A removable lid covers the electronics hatch of a spraying drone. Rain and rinsing water run over the flat plastic deck round the hatch and must not get in under the lid's rim.

Positions are from the hatch's centre, on the deck:
- The lid is eight-sided. Its outside, carried down to the deck, has sides at x = ±149 and y = ±140 mm, and four corner sides 177 mm out, square to lines at 37.5 degrees from the x axis.
- Its 2 mm wall leans inward, about 23 degrees at x = ±149 mm. The shut rim stands 2 mm above the deck.
- The hatch opening has sides at x = ±128 and y = ±120 mm.
- Lid fittings touch the deck from y = ±140.1 mm outward.
- The lid comes off at every battery change; the seal stays behind.
- 100 a year.

A soft ring stuck to the deck does two jobs here: the rim sinks into it, and with the lid off it stands as a low kerb that keeps puddles out of the hatch.

I choose 3 mm closed-cell polyethylene foam, which doesn't soak up water. The rim stops at 2 mm, so it squeezes the foam by a third.

The outer edge follows the lid's base line, because the fittings begin only 0.1 mm beyond it. The strip is 7 mm wide. At x = ±149 mm the rim lands between 146.0 and 148.1 mm from the middle, and the foam runs from 142 to 149 mm. That leaves 4 mm inside the rim and nearly 1 mm outside, enough for a lid put down slightly off its place.

Laser cutting from self-adhesive sheet needs no tool, which suits a hundred pieces a year, and gives one closed ring without a joint to leak.

The part in CadQuery (millimetres):

```python
"""Lid gasket. Stuck on the deck. The lid's rim sinks into it, and it stands as a kerb round the hatch."""

import math
import cadquery as cq

SHELL_WALL = 2
LID_BASE = (149, 140, 177)
LID_CORNER_ANGLE = 37.5
LID_EDGE = 8
GASKET_T = 3
LID_GASKET_W = 7


def sin(degrees):
    return math.sin(math.radians(degrees))


def cos(degrees):
    return math.cos(math.radians(degrees))


def mirrored(half):
    """Corners of an outline that is symmetric about x = 0, from its right half."""
    return [*half, *((-x, y) for x, y in reversed(half))]


def octagon(sizes, radius):
    x, y, corner = sizes
    side, end = (corner - x * cos(LID_CORNER_ANGLE)) / sin(LID_CORNER_ANGLE), (corner - y * sin(LID_CORNER_ANGLE)) / cos(LID_CORNER_ANGLE)
    return (
        cq.Workplane("XY")
        .polyline(mirrored([(end, -y), (x, -side), (x, side), (end, y)]))
        .close()
        .extrude(GASKET_T)
        .edges("|Z")
        .fillet(radius)
    )


gasket = octagon(LID_BASE, LID_EDGE).cut(
    octagon([size - LID_GASKET_W for size in LID_BASE], LID_EDGE - SHELL_WALL)
)

result = gasket
```
